Four motion sensors put out a UV-C tower's lamps when a person moves, and this housing, 80 a year, holds one of them under the tower's 2 mm top plate, 1,473 mm above the floor, facing outward. The sensor has a 150 degree field, a 16 mm flange and an M12 barrel 9.5 mm long with a nut 15 mm across flats and 3 mm thick; it must see the floor close to the tower but not the lamps behind and below it. It can be reached for fixing only from above the plate, where the 3 mm lead also leaves through a 7 mm grommet, and the part stands in UV-C light.

A level sensor sees only 75 degrees downward. From 1,451 mm up it would miss the floor within 1,451 × tan 15° = 389 mm. The hood tilts it 20 degrees down, so its field passes plumb by 5 degrees. A chin below the dome cuts off that last part, which hides the lamps and nothing outside them.

The sensor's face is a 2 mm wall. Behind it a slot holds the nut from turning, so the sensor is simply screwed in, and a channel leads the cable up to the plate. Both open toward the plate, which closes them once the hood is fixed by two M3 inserts.

That also suits the printer. Stood on its chin, the hood has every slot facing up, and the barrel's hole has a pitched roof, so nothing needs support. Black ASA is used because it stands up to sunlight, though its ageing under UV-C is to be watched, and 80 a year don't pay for a mould.

CAD program (FreeCAD, mm):

```python
"""Sensor hood. Tilts a sensor toward the floor. Its chin ends plumb under the middle of the dome: it hides the tubes, and nothing outside them. z = 0 on the top plate's underside and runs down toward the floor, y inward from the lens."""

import math
import FreeCAD as App
import Part
from FreeCAD import Vector

INSERT_D = 4
INSERT_HOLE_L = 7.5
SMALL_HOLE = 12.5
LEAD_HOLE = 5
LEAD_GROMMET_D = 9
LEAD_GROMMET_LIP = 1.5
SENSOR_DROP = 22
SENSOR_BARREL = 9.5
SENSOR_NUT = (15, 3)
SENSOR_TILT = 20  # downward, so that the 150 degree field takes in the floor at the base
HOOD_W, HOOD_L, HOOD_H, HOOD_WALL, HOOD_CHIN, HOOD_CHIN_Z, HOOD_PLAY, HOOD_LEAD = 26, 27, 42, 2, 2.8, 33, 0.4, 20
HOOD_BOLTS = [(x, 14.5) for x in (-8.5, 8.5)]
LENS = App.Placement(Vector(0, 0, SENSOR_DROP), App.Rotation(Vector(1, 0, 0), 90 - SENSOR_TILT))  # on a hood's face, z outward


def prism(points, width):
    """A (y, z) profile, extruded along x and centred on x = 0."""
    corners = [Vector(-width / 2, y, z) for y, z in points]
    return Part.Face(Part.makePolygon(corners + corners[:1])).extrude(Vector(width, 0, 0))


flats, nut_t = SENSOR_NUT
slope = math.tan(math.radians(SENSOR_TILT))
hood = prism([(-SENSOR_DROP * slope, 0), (HOOD_L, 0), (HOOD_L, HOOD_H), (-HOOD_CHIN, HOOD_H), (-HOOD_CHIN, HOOD_CHIN_Z), ((HOOD_CHIN_Z - SENSOR_DROP) * slope, HOOD_CHIN_Z)], HOOD_W)
back = [e for e in hood.Edges if abs(e.CenterOfMass.y - HOOD_L) < 0.01 and abs(e.CenterOfMass.z - HOOD_H / 2) < 0.01]
hood = hood.makeFillet(1, back)
hood = hood.makeChamfer(0.4, [e for e in hood.Edges if e.CenterOfMass.z > HOOD_H - 0.01])

for wide, below, deep in ((flats + HOOD_PLAY, 0.6 * flats, nut_t + HOOD_PLAY), (SMALL_HOLE, SMALL_HOLE / 2, SENSOR_BARREL - 1)):  # slots for the captive nut and the barrel
    slot = Part.makeBox(wide, HOOD_H, deep, Vector(-wide / 2, below - HOOD_H, -HOOD_WALL - deep))
    hood = hood.cut(slot.transformed(LENS.toMatrix()))

# and for the lead
hood = hood.cut(prism([(0, 0), (HOOD_LEAD + HOOD_WALL, 0), (HOOD_LEAD + HOOD_WALL, SENSOR_DROP), (2 * HOOD_WALL, SENSOR_DROP)], LEAD_HOLE))
hood = hood.cut(Part.makeCylinder(LEAD_GROMMET_D / 2 + 0.2, LEAD_GROMMET_LIP + 0.5, Vector(0, HOOD_LEAD, 0)))

# a hole with a pitched roof, which prints lying down
r = SMALL_HOLE / 2
roof_x, roof_y = 3 / 2, -r - 1 / 2
angle = math.atan2(roof_y, roof_x) + math.acos(r / math.hypot(roof_x, roof_y))  # where the roof is tangent to the hole
x, y = r * math.cos(angle), r * math.sin(angle)
arc = Part.Arc(Vector(-x, y, 0), Vector(0, r, 0), Vector(x, y, 0)).toShape()
roof = Part.makePolygon([Vector(x, y, 0), Vector(roof_x, roof_y, 0), Vector(-roof_x, roof_y, 0), Vector(-x, y, 0)])
hole = Part.Face(Part.Wire([arc] + roof.Edges)).extrude(Vector(0, 0, -HOOD_WALL))
hood = hood.cut(hole.transformed(LENS.toMatrix()))

for x, y in HOOD_BOLTS:
    hood = hood.cut(Part.makeCylinder(INSERT_D / 2, INSERT_HOLE_L, Vector(x, y, 0)))

result = hood.removeSplitter()
Part.show(result)
```
